Each silencer of a small two-cylinder engine is a thin aluminium box, held down by two long M5 screws that pass right through it. Tightening them would crush the box, and exhaust gas would leak out along the screws. A part round each screw must prevent both.

- The box is 42 mm high with 1.5 mm walls, and stands on a 4 mm flange with 5.5 mm screw holes.
- The part stands on the flange and is welded gas-tight where it passes through the box.
- A lock washer, 9 mm across, sits on its upper end under the screw's head.
- Clamping force: 3 kN per screw.
- Hot exhaust gas outside, engine vibration throughout.
- The exhaust port beside it is 16 mm in diameter, its centre 17 mm from the screw's.
- Four per aircraft, 480 a year.

A length of tube carries the clamping force past the box and keeps the gas away from the screw. It is sawn from aluminium 6061-T6, which welds to the aluminium box and expands with it when hot.

The tube is 10 mm outside with a 2 mm wall. The 9 mm washer is then supported out to its rim, and the 6 mm bore lets the M5 screw pass freely. Its section is 50 mm², so 3 kN gives 60 MPa. It also leaves 4 mm between its side and the edge of the exhaust port.

It is 43 mm long, 1 mm more than the box is high. The washer therefore bears on the tube and never on the thin top, and the step gives the weld an edge to run along. Square sawn ends are enough; tumbling takes off the burrs.

The model, in build123d:

```python
"""Silencer spacer."""

import functools
from build123d import *

X = Vector(1, 0, 0)
Z = Vector(0, 0, 1)
ADD = Mode.ADD
CUT = Mode.SUBTRACT
CAN_FLANGE = 4
SPACER_D, SPACER_WALL, SPACER_TOP = 10, 2, 47


def barrel(start, way, d, length, mode=ADD):
    """A cylinder, or a hole, from a point."""
    with Locations(Plane(start, z_dir=way).location):
        Cylinder(d / 2, length, align=(Align.CENTER, Align.CENTER, Align.MIN), mode=mode)


@functools.cache
def tube(outside, bore, length, screws=()):
    """Along x, from 0."""
    with BuildPart() as part:
        barrel((0, 0, 0), X, outside, length)
        barrel((0, 0, 0), X, bore, length, CUT)
        for x in screws:
            barrel((x, 0, 0), Z, 6.6, outside, CUT)
    return part.part


@functools.cache
def make_silencer_spacer():
    return tube(SPACER_D, SPACER_D - 2 * SPACER_WALL, SPACER_TOP - CAN_FLANGE)


result = make_silencer_spacer()
```
